The deck of a 20 t transfer cart reaches out past its main girders. Between the cross beams, something has to carry that edge and the side rail back to the girder.

Datum: girder's side face x = 0, deck underside z = 0.
- The side rail is a channel, open toward the girder. Its flange tips are at x = 182, the inside of its back at x = 250, and the inner faces of its flanges at z = -12 and -168.
- The deck ends at x = 352. A person with tools, 2 kN, may stand there.
- At eight of the twelve places a 42.4 mm cable tube passes through at x = 102, z = -96, parallel to the girder.
- The payload itself rests over the girders.
- Dry indoor use; all neighbours are weldable steel.
- 480 a year.

The load is small: 2 kN at 352 mm gives 0.70 kN m at the girder. A flat 14 mm S235 plate, 167 mm high, takes it at 11 MPa, so I need no flange or bend. Laser cutting gives the outline and the tube hole in one go.

The plate fills the space under the deck and reaches into the channel up to its back, so it can be welded to girder, deck and rail. The upper corner is notched round the channel's top flange, and the lower edge stays 1 mm above the bottom flange. With that play the channel slides over the plate even if it is slightly out. The plate's two corners at the channel's back are cut off by 20 x 20 mm. A rolled or bent channel of 12 mm is rounded inside there, by some 12 to 20 mm, and with square corners it would stop with its back 7 to 14 mm short of the plate. Between the cuts, 114 mm of edge is left to weld to the back.

The hole is 43 mm, 0.6 over the tube, and sits 0.3 mm high, so the tube lies on its lower edge. All twelve plates get the hole, although four carry no tube. One part number is worth more than four saved cuts.

The part in CadQuery (millimetres):

```python
"""Outrigger, drawn lying flat: x is the brief's x, y is the brief's z, and the thickness runs along z from 0.
The constants count from the cart's middle and from the floor; the program shifts them to the brief's datum."""

import cadquery as cq

FIT = 1  # gap at each side of a slotted or coped plate
TUBE_PLAY = 0.6  # a welded tube lies on the bottom of a hole that is this much wider
DECK_TOP = 995
PLATE = 14
UNDER = DECK_TOP - PLATE
BEAM_X = 1010
RAIL_H, RAIL_W, RAIL_T = 180, 80, 12  # side channel
RAIL_X = BEAM_X - RAIL_W
RAIL_CUT = 20  # cut off a web's corners at the rail's back, where the channel is rounded inside by up to as much
GIRDER_X = 620
GIRDER_W = 256
CONDUIT_D = 42.4
CONDUIT_X = 850
CONDUIT_Z = 885

COPE = [
    (RAIL_X - FIT, UNDER),
    (RAIL_X - FIT, UNDER - RAIL_T - FIT),
    (BEAM_X - RAIL_T - RAIL_CUT, UNDER - RAIL_T - FIT),
    (BEAM_X - RAIL_T, UNDER - RAIL_T - FIT - RAIL_CUT),
    (BEAM_X - RAIL_T, UNDER - RAIL_H + RAIL_T + FIT + RAIL_CUT),
    (BEAM_X - RAIL_T - RAIL_CUT, UNDER - RAIL_H + RAIL_T + FIT),
]  # a web's end, let into the side rail


def make_outrigger():
    root = GIRDER_X + GIRDER_W / 2
    corners = [(root, UNDER), *COPE, (root, COPE[-1][1])]
    return (
        cq.Workplane("XY")
        .polyline([(x - root, z - UNDER) for x, z in corners])
        .close()
        .moveTo(CONDUIT_X - root, CONDUIT_Z + TUBE_PLAY / 2 - UNDER)
        .circle((CONDUIT_D + TUBE_PLAY) / 2)
        .extrude(PLATE)
    )


result = make_outrigger()
```
